Connector panel for a mains-powered instrument. Seen from outside, x is from the case's centreline, z from its underside.

- Opening: 251 mm wide, z 2 to 68, corners R10. M3 screws into rails at x ±120.5, z 15; folds scatter by 0.5 mm.
- Fan, 60 mm frame, M4 on a 50 mm square: (-74, 35).
- Trimmer, 9 mm bush: (-29, 55).
- Ribbon headers, body 43.5 x 8.5, M3 screws 51 apart: (15, 35.5), (15, 55.5).
- 25-pin D-sub, rear body 41.3 x 10.7, M3 screws 47.04 apart: (15, 15.5).
- Voltage selector, 12 mm bush, flat 5 mm right of its centre: (62, 56.5).
- Mains inlet, body 27 x 56, M3 screws 40 apart, no nuts behind: (95.5, 35).
- Clinched studs, 4 mm shank, to an inner brace: (59, 16), (59, 37).

Plugging puts 80 N on the D-sub; no permanent bend allowed. 300 yearly.

The fan decides the thickness. Its 59 mm hole leaves 3 mm of panel above and below. Taking the panel as a beam between the rail screws, 80 N on the D-sub gives 35 N at the left screw and 35 × 46.5 / 9 = 181 MPa at the fan's centre. That is for 3 mm sheet, without help from the brace or the fan frame. 6061-T6 yields at about 240 MPa; 2 mm sheet would see 407 MPa.

The panel is flat, so I laser-cut it, tap the two inlet holes and powder-coat it. At 250 x 65 mm it has 0.5 mm of room all round, and its rail holes are 4 mm.

Between the D-sub window and its screw holes only 0.67 mm would remain, so one slot runs through both. The webs at the header screws are 1.75 mm and stay. The selector's hole is D-shaped, so the switch can't turn and twist its wires.

The part in build123d (millimetres):

```python
"""Rear panel."""

from build123d import *

WIDTH = 255
HEIGHT = 70
SHEET = 2
CORNER = 12
PANEL = 3
PANEL_GAP = 0.5
CUT_GAP = 0.3
BUSH_GAP = 0.2
MID_Z = HEIGHT / 2
SHELL_SCREW_Z = 15
PANEL_SCREW_X = 120.5
M3_LOOSE = 4
M3_CLEAR = 3.4
M4_CLEAR = 4.5
FAN_AT = (-74, MID_Z)
FAN_PITCH = 50
FAN_HOLE = 59
POT_AT = (-29, 55)
POT_BUSH = 9
SELECTOR_AT = (62, 56.5)
SELECTOR_BUSH = 12
SELECTOR_FLAT = 5
INLET_AT = (95.5, MID_Z)
INLET_BODY = (27, 56, 24)
INLET_PITCH = 40
PORT_X = 15
HEADERS_AT, HEADER_BODY, HEADER_PITCH = [(PORT_X, 35.5), (PORT_X, 55.5)], (43.5, 8.5), 51
DSUB_AT = (PORT_X, 15.5)
DSUB_PITCH = 47.04
DSUB_WINDOW = (42.3, 11.7)
STUD_D = 4
PANEL_STUDS = [(59, 16), (59, 37)]


def pair(pitch):
    return GridLocations(pitch, 1, 2, 1)


def panel_blank():
    """Outer face at z = 0, inner face at -PANEL; height above the case's underside is y here, not z."""
    with BuildPart() as panel:
        with BuildSketch():
            inset = SHEET + PANEL_GAP
            with Locations((0, MID_Z)):
                RectangleRounded(WIDTH - 2 * inset, HEIGHT - 2 * inset, CORNER - inset)
            with Locations((0, SHELL_SCREW_Z)), pair(2 * PANEL_SCREW_X):
                Circle(M3_LOOSE / 2, mode=Mode.SUBTRACT)
        extrude(amount=-PANEL)
    return panel.part


def selector_section(gap=0):  # the flat keeps the selector from twisting its mains wires
    with BuildSketch() as section:
        Circle(SELECTOR_BUSH / 2 + gap)
        split(bisect_by=Plane.YZ.offset(SELECTOR_FLAT + gap), keep=Keep.BOTTOM)
    return section.sketch


tapped = True

with BuildPart() as panel:
    add(panel_blank())
    with BuildSketch():
        with Locations(FAN_AT):
            Circle(FAN_HOLE / 2)
            with GridLocations(FAN_PITCH, FAN_PITCH, 2, 2):
                Circle(M4_CLEAR / 2)
        with Locations(POT_AT):
            Circle(POT_BUSH / 2 + BUSH_GAP)
        with Locations(SELECTOR_AT):
            add(selector_section(BUSH_GAP))
        for places, size in (([INLET_AT], INLET_BODY), (HEADERS_AT, HEADER_BODY)):
            with Locations(*places):
                RectangleRounded(size[0] + 2 * CUT_GAP, size[1] + 2 * CUT_GAP, 0.5)
        with Locations(*HEADERS_AT), pair(HEADER_PITCH):
            Circle(M3_CLEAR / 2)
        with Locations(DSUB_AT):
            RectangleRounded(*DSUB_WINDOW, 2)
            SlotCenterToCenter(DSUB_PITCH, M3_CLEAR)
        with Locations(*PANEL_STUDS):
            Circle(STUD_D / 2)
    extrude(amount=-PANEL, mode=Mode.SUBTRACT)
    if tapped:
        with Locations(INLET_AT), pair(INLET_PITCH):
            Hole(1.5)

result = panel.part
```
